This body leads a pool cleaner's water from its foot into its pipe cartridge, in chlorinated water and sun. Datum: where the pipe axis, sloping 44°, crosses the foot axis, 39 mm above the floor. Stations run up the pipe; offsets square to it, upward.
- Cartridge: 44 mm mouth reaching down to station -2, 66 mm baffle at station 33 with three notches, 67.4 mm flange seated at 97.5, a 62 x 3 O-ring squeezed to 2.5. A 67.8 mm collar locks it by two lugs, 72.2 across and 10 wide, at 104.5 to 108.5, turning 33°; two sprung pips, 69.4 across at 106.2, then click into the lugs' slots and keep it from turning back.
- Foot: bearing bore 61.5, top 34.2 above the floor; below it a split ring, bore 57.5, at 27.3 to 30.3. Turn ±15° between stops 20° either side of the rear, at radius 37 to 42.
- Float box 48 wide, screwed at (79.5, 98); weight pack 43 wide, at (99, -60).
No trapped air. Hose pull 100 N. 60,000 a year.

Sun and volume point to moulded ASA. Two closed shells would need a seam and would hold air, so I fold one wall, 3.2 mm thick at the middle, round everything and leave it open to both sides. The mould parts on the plane of symmetry, and slides form the barrel and the inlet.

The barrel is 75 mm outside, with a 68.4 mm bore at the lugs. Three ribs in it end at station 97.5 as the flange's seat, and they run in the baffle's notches, so the cartridge cannot turn with the collar. Each lug bears 1.9 mm deep over 10 mm: 100 / (2 x 19) = 2.6 N/mm², which ASA carries easily. A window in each side floods the barrel, and two 3 mm vents under the flange let the air out.

The 61 mm spigot has a groove for the split ring and a lug 10° wide between the stops. Two flat seats keep the body from rocking on its drafted underside. Two forks hold the float box and the weight.

The model, in build123d:

```python
"""Body."""

import functools
import math
from build123d import *

TILT, ELBOW_Z = 44, 39
WALL, PLAY = 2.5, 0.3
DRAFT = 0.7
FOOT_TOP = 33
SPIGOT_R, SPIGOT_Z, SPIGOT_GROOVE = 30.5, 24, 1.8
BUSH_R = 36.5
BUSH_T = 1.2
SEAT_W = 18
UNDER_Z = FOOT_TOP + BUSH_T + 0.1
CIRCLIP_T = 3
CIRCLIP_Z = FOOT_TOP - WALL - 0.2 - CIRCLIP_T
LUG_ARC = 10
LUG_R = 42
STOP_H = 4
INLET_R, INLET_FLAT, INLET_RAMP = 26.9, 25.8, 40
BARREL_R, BARREL_BORE, BARREL_TOP_S, ELBOW_R = 37.5, 34.2, 117, 36.5
RIB_T, RIB_BEND, RIB_EDGE = 3.2, 2.4, 0.8
KEEL = [(11, 6), (64, -51), (105, -73)]
SHIELD = [(113, -5), (68.5, 142)]
ZIGZAG = [(63, -12), (25.5, 60.5), (25.5, 18), (-34, 52)]
BRIM = [(-9, 9), (26, -28.5)]
WIDTH_FRONT_S, WIDTH_BACK_S = 125, -40  # the wall's half width, at two stations
WIDTH_U = [-85, -66, -45, -15, 10, 32, 52, 72, 92, 110, 125, 138, 150]
WIDTH_FRONT = [23, 29.5, 36, 43, 45, 46, 47, 47.5, 47, 44.5, 40.5, 34, 26]
WIDTH_BACK = [34, 38, 41, 39, 37, 29.5, 20.5, 16.5, 16, 17, 19, 22, 25]
FORK_U, FORK_HALF, FORK_S = 93, 24.1, 66
SCOOP_R, SCOOP_AT = 41.5, (130, 0, 96)
CRADLE_U, CRADLE_HALF, CRADLE_R, CRADLE_S = -42.7, 21.3, 6, 82
LEDGE_W, LEDGE_H = 2, 1.3
GUIDES, GUIDE_T, GUIDE_R, SEAT_S = 3, 2.4, 27.5, 97.5
FLOOD_WINDOW = [(61.3, -4), (62.3, 29), (44.3, 29)]
VENT_D, VENT_AT = 3, (94, 29)
NOSE_SCREW = (79.5, 98)
BALLAST_AT = (99, -59.8)
HEEL_W = 14
MOUTH_R = 22
SHANK_R = BARREL_BORE - PLAY
BAYONET_RAMP = 1
BAYONET_R, BAYONET_S, BAYONET_H, BAYONET_X = 36.1, 104.5, 4, (4.6, 14.6)
ENTRY_FROM, ENTRY_ARC, ENTRY_PAD_R = 96, 21, 38.6
SLOT_END_U = 17.4
ON_FLOOR = (Align.CENTER, Align.CENTER, Align.MIN)
COS, SIN = math.cos(math.radians(TILT)), math.sin(math.radians(TILT))
GROUND = Plane(origin=(-ELBOW_Z * SIN, 0, -ELBOW_Z * COS), x_dir=(COS, 0, -SIN), z_dir=(SIN, 0, COS))  # the floor, in the body's coordinates


def polar(r, degrees):
    return Vector(r * math.cos(math.radians(degrees)), r * math.sin(math.radians(degrees)))


def lean(depth, degrees=DRAFT):
    return depth * math.tan(math.radians(degrees))


def turned(points, rounds=(), axis=Axis.Z):
    """A solid of revolution through (radius, height) points; rounds are (point's index, radius)."""
    with BuildPart(mode=Mode.PRIVATE) as p:
        with BuildSketch(Plane.XZ) as section:
            with BuildLine():
                Polyline(*points, close=True)
            make_face()
            for k, radius in rounds:
                fillet(section.vertices().sort_by_distance(points[k])[0], radius)
        revolve(axis=axis)
    return p.part


def sector(r0, r1, start, arc, z0, z1, taper=0):
    """A piece of a ring about Z, from the bearing start through arc degrees."""
    with BuildPart(mode=Mode.PRIVATE) as p:
        with BuildSketch(Plane.XY.offset(z0)):
            with BuildLine():
                outer, inner = [CenterArc((0, 0), r, start, arc) for r in (r1, r0)]
                Line(outer @ 0, inner @ 0)
                Line(outer @ 1, inner @ 1)
            make_face()
        extrude(amount=z1 - z0, dir=(0, 0, 1), taper=taper)
    return p.part


@functools.cache
def rib_line():
    """The middle line of the body's one folded wall: keel, shield, zigzag and brim."""
    with BuildLine(mode=Mode.PRIVATE) as line:
        ThreePointArc(*KEEL)
        ThreePointArc(KEEL[-1], *SHIELD)
        Polyline(SHIELD[-1], *ZIGZAG)
        ThreePointArc(ZIGZAG[-1], *BRIM)
        Line(BRIM[-1], KEEL[0])
    with BuildSketch(mode=Mode.PRIVATE) as s:
        make_face(line.edges())
        fillet([s.vertices().sort_by_distance(corner)[0] for corner in (KEEL[-1], SHIELD[-1], *ZIGZAG)], RIB_BEND)
    chord = (Vector(BRIM[-1]) + Vector(KEEL[0])) / 2
    return s.sketch.face(), Wire([e for e in s.edges() if (e.center() - chord).length > 0.1])


def wing(half):
    """All that the folded wall encloses, to half a width each side."""
    with BuildPart(mode=Mode.PRIVATE) as p:
        extrude(Plane.XZ * rib_line()[0], amount=half, both=True)
    return p.part


@functools.cache
def ribs():
    with BuildPart(mode=Mode.PRIVATE) as envelope:
        for s, widths in ((WIDTH_FRONT_S, WIDTH_FRONT), (WIDTH_BACK_S, WIDTH_BACK)):
            with BuildSketch(Plane.YZ.offset(s)):
                with BuildLine():
                    edge = Spline(*zip(widths, WIDTH_U))
                    Polyline(edge @ 1, (-1, WIDTH_U[-1]), (-1, WIDTH_U[0]), edge @ 0)
                make_face()
        loft(ruled=True)
    reach = max(WIDTH_FRONT) + 2
    with BuildPart(mode=Mode.PRIVATE) as p:
        loft([Plane.XZ.offset(-y) * Face(rib_line()[1].offset_2d(RIB_T / 2 - lean(y))) for y in (0, reach)], ruled=True)
        add(envelope.part, mode=Mode.INTERSECT)
        fillet(max((f for f in p.faces() if f.bounding_box().min.Y > 10), key=lambda f: f.area).edges(), RIB_EDGE)
        mirror(about=Plane.XZ)
    return p.part


def capsule(elbow_r, *wall):
    """A round elbow, and a wall through (station, radius) points."""
    with BuildPart(mode=Mode.PRIVATE) as p:
        with BuildSketch(Plane.XY):
            with BuildLine():
                RadiusArc((-elbow_r, 0), (0, elbow_r), elbow_r)
                Polyline((0, elbow_r), *wall, (wall[-1][0], 0), (-elbow_r, 0))
            make_face()
        revolve(axis=Axis.X)
    return p.part


def scoop(radius):
    with BuildPart(mode=Mode.PRIVATE) as p:
        with Locations(SCOOP_AT):
            Sphere(radius)
    return p.part


def fork_gap(floor_u, half, from_s, corner, grow=0):
    """The gap of a fork, open away from the barrel and drafted along the pipe."""
    way = math.copysign(1, floor_u)
    with BuildPart(mode=Mode.PRIVATE) as p:
        for s in (from_s - 45, BARREL_TOP_S + 45):
            more = grow + lean(s - from_s, 0.55)
            with BuildSketch(Plane.YZ.offset(s)):
                with Locations((0, floor_u + way * 40)):
                    RectangleRounded(2 * (half + more), 80 + 2 * more, corner + grow)
        loft(ruled=True)
    return p.part


def cradle_gap(grow=0):
    """The ballast's fork. A ledge is left along its floor, on whose end the weight shells' heels stop."""
    with BuildPart(mode=Mode.PRIVATE) as p:
        add(fork_gap(CRADLE_U, CRADLE_HALF, CRADLE_S, CRADLE_R, grow))
        with BuildSketch(Plane.YZ.offset(BALLAST_AT[0] - HEEL_W / 2 - 0.1 - grow)):
            with Locations((0, CRADLE_U)):
                Rectangle(LEDGE_W - 2 * grow, 2 * (LEDGE_H - grow))
        extrude(amount=-60, taper=-0.55, mode=Mode.SUBTRACT)
    return p.part


def inlet_ramp():
    """The inlet's two flats are narrowest on this plane, where the mould's slides meet."""
    middle, ramp = (SPIGOT_Z + UNDER_Z + WALL) / 2, polar(1, INLET_RAMP)
    return Plane(GROUND * Plane(origin=(0, 0, middle), x_dir=(ramp.X, 0, ramp.Y), z_dir=(-ramp.Y, 0, ramp.X)).location)


def inlet():
    with BuildPart(mode=Mode.PRIVATE) as p:
        with Locations(GROUND.offset(SPIGOT_Z - 1)):
            Cylinder(INLET_R, UNDER_Z + WALL - SPIGOT_Z + 1.3, align=ON_FLOOR)
        with BuildSketch(inlet_ramp() * Plane.YZ.location):
            Polygon(*[(side * (INLET_FLAT + lean(abs(h), 5)), side * h) for side in (1, -1) for h in (-40, 0, 40)], align=None)
        extrude(amount=50, both=True, mode=Mode.INTERSECT)
    return p.part


def barrel_bore(grow=0):
    r = BARREL_BORE + grow  # at the bayonet
    seat = r - lean(BAYONET_S - SEAT_S, 0.55)
    return capsule(seat - lean(SEAT_S, 0.6), (SEAT_S, seat), (BARREL_TOP_S - 1.2, r + lean(BARREL_TOP_S - BAYONET_S, 0.55)), (BARREL_TOP_S, r + 0.9), (BARREL_TOP_S + 5, r + 1))


def snout_room(grow=0):
    """Where the cassette's mouth passes the inlet's front edge."""
    return Rot(0, 90, 0) * turned([(0, 8), (MOUTH_R + 0.6 + grow, 8), (MOUTH_R + 0.3 + grow, 30), (0, 30)])


def bayonet_entry(grow=0):
    """The channel in the barrel's mouth that lets a lug in, about Z along the pipe."""
    turn = math.degrees(grow / BAYONET_R)
    return sector(SHANK_R - 2, BAYONET_R + 0.2 + grow, ENTRY_FROM - turn, ENTRY_ARC + 2 * turn, BAYONET_S - 0.9 - grow, BARREL_TOP_S + 1, -0.55)


def side_opening(corners, radius):
    """A drafted opening through the barrel's wall on the side y > 0, by its (s, u) corners."""
    with BuildPart(mode=Mode.PRIVATE) as p:
        with BuildSketch(Plane.XZ.offset(-8)):
            Polygon(*corners, align=None)
            fillet(vertices(), radius)
        extrude(amount=BARREL_R - 6.5, dir=(0, 1, 0), taper=-0.55)
    return p.part


def bayonet_slot():
    """A ramp draws the lug down onto the compression ring, and the slot's end stops it."""
    low, seat, stop = BAYONET_S - 0.5, BAYONET_S + BAYONET_H - lean(25, 0.55), -BAYONET_X[1] + 0.1
    return side_opening([(low, stop), (seat, stop), (seat, 0.5 - BAYONET_X[0]), (seat + BAYONET_RAMP, -polar(BAYONET_R, ENTRY_FROM).X), (seat + BAYONET_RAMP, SLOT_END_U), (low, SLOT_END_U)], 0.3)


@functools.cache
def make_body():
    with BuildPart() as barrel:
        add(capsule(ELBOW_R, (SEAT_S, BARREL_R), (BARREL_TOP_S, BARREL_R)))
        with BuildSketch(Plane(origin=GROUND.origin, x_dir=(0, 1, 0), z_dir=GROUND.x_dir)):
            Polygon((0, UNDER_Z), (-50, UNDER_Z + lean(50, 0.55)), (-50, -20), (50, -20), (50, UNDER_Z + lean(50, 0.55)), align=None)
        extrude(amount=90, both=True, mode=Mode.SUBTRACT)
    with BuildPart() as guide:  # the ends of three ribs in the bore are the cassette's seat
        for s in (-ELBOW_R, SEAT_S):
            more = lean(SEAT_S - s, 0.55)
            with BuildSketch(Plane.YZ.offset(s)):
                with Locations((0, GUIDE_R - more)):
                    Rectangle(GUIDE_T + 2 * more, 12, align=(Align.CENTER, Align.MIN))
        loft(ruled=True)
    with BuildPart() as bore:
        add(barrel_bore())
        split(bisect_by=GROUND.offset(UNDER_Z + WALL))
        with Locations(*[Rot(k * 360 / GUIDES, 0, 0) for k in range(GUIDES)]):
            add(guide.part, mode=Mode.SUBTRACT)
    with BuildPart() as entry_pad:  # the barrel's rim keeps its wall over each entry channel
        with BuildSketch(Plane.XZ):
            Polygon((SHIELD[0][0] - 1, 0.5), (BARREL_TOP_S, 0.5), (BARREL_TOP_S, SLOT_END_U + 3), (SHIELD[0][0] - 1, SLOT_END_U + 3), align=None)
        extrude(amount=ENTRY_PAD_R + 1, dir=(0, 1, 0))
        Cylinder(ENTRY_PAD_R, 3 * BARREL_TOP_S, rotation=(0, 90, 0), mode=Mode.INTERSECT)
    with BuildPart() as p:
        add(ribs())
        add(wing(WALL / 2))
        add(barrel.part)
        # the forks for the nose and the ballast, and the scoop under the nose
        for floor_u, half, corner in ((FORK_U, FORK_HALF, 0.5), (CRADLE_U, CRADLE_HALF, CRADLE_R)):
            way = math.copysign(1, floor_u)
            with BuildPart(mode=Mode.PRIVATE) as cheek:
                with BuildSketch(Plane.YZ):
                    edge, side = floor_u - way * (WALL + 0.4), half + WALL + 0.2
                    Polygon((0, edge), (side, edge + way * lean(side)), (side, edge + way * 70), (-side, edge + way * 70), (-side, edge + way * lean(side)), align=None)
                    fillet(vertices().group_by(lambda v: round(abs(v.Y), 3))[1], corner + 1)
                extrude(amount=BARREL_TOP_S + 5)
            add(cheek.part & wing(half + 5))
        add(scoop(SCOOP_R + WALL) & wing(FORK_HALF + 2))
        add(scoop(SCOOP_R), mode=Mode.SUBTRACT)
        add(fork_gap(FORK_U, FORK_HALF, FORK_S, 0.5), mode=Mode.SUBTRACT)
        add(cradle_gap(), mode=Mode.SUBTRACT)
        with BuildSketch(Plane.XZ):
            with Locations(NOSE_SCREW):
                Circle(3.3 / 2)
            with Locations(BALLAST_AT):
                Circle(4.5 / 2)
        extrude(amount=FORK_HALF + 4, both=True, mode=Mode.SUBTRACT)
        # the grooved spigot, two flat seats that keep the head from rocking on its drafted underside, and the lug that limits its turn
        groove = SPIGOT_R - SPIGOT_GROOVE
        with Locations(GROUND):
            add(turned([(0, SPIGOT_Z), (groove + 0.1, SPIGOT_Z), (SPIGOT_R, CIRCLIP_Z - 0.8), (SPIGOT_R, CIRCLIP_Z - 0.1), (groove, CIRCLIP_Z - 0.1), (groove, CIRCLIP_Z + CIRCLIP_T + 0.1),
                        (SPIGOT_R, CIRCLIP_Z + CIRCLIP_T + 0.1), (SPIGOT_R, UNDER_Z + 1.5), (0, UNDER_Z + 1.5)]))
            add(sector(groove, LUG_R, 180 - LUG_ARC / 2, LUG_ARC, UNDER_Z + 0.2, FOOT_TOP + STOP_H + 0.5))
        with BuildSketch(GROUND.offset(UNDER_Z)):
            Circle(BUSH_R - 0.4)
            Rectangle(SEAT_W, 2 * BUSH_R, mode=Mode.INTERSECT)
        extrude(amount=1)
        with Locations(Rot(0, 0, 0), Rot(180, 0, 0)):
            add(entry_pad.part)
        add(bore.part, mode=Mode.SUBTRACT)
        add(inlet(), mode=Mode.SUBTRACT)
        add(snout_room(), mode=Mode.SUBTRACT)
        with Locations(Rot(0, 0, 0), Rot(180, 0, 0)):
            add(Rot(0, 90, 0) * bayonet_entry(), mode=Mode.SUBTRACT)
            add(bayonet_slot(), mode=Mode.SUBTRACT)
        # the barrel floods through a window in each side, and its air leaves by two vents under the cassette's flange
        with BuildPart(mode=Mode.PRIVATE) as openings:
            add(side_opening(FLOOD_WINDOW, 1.2))
            with BuildSketch(Plane.XZ.offset(-8)):
                with Locations(VENT_AT):
                    Circle(VENT_D / 2)
            extrude(amount=BARREL_R / 2, dir=(0, 1, 0), taper=-0.55)
            mirror(about=Plane.XZ)
        add(openings.part, mode=Mode.SUBTRACT)
    return p.part


result = make_body()
```
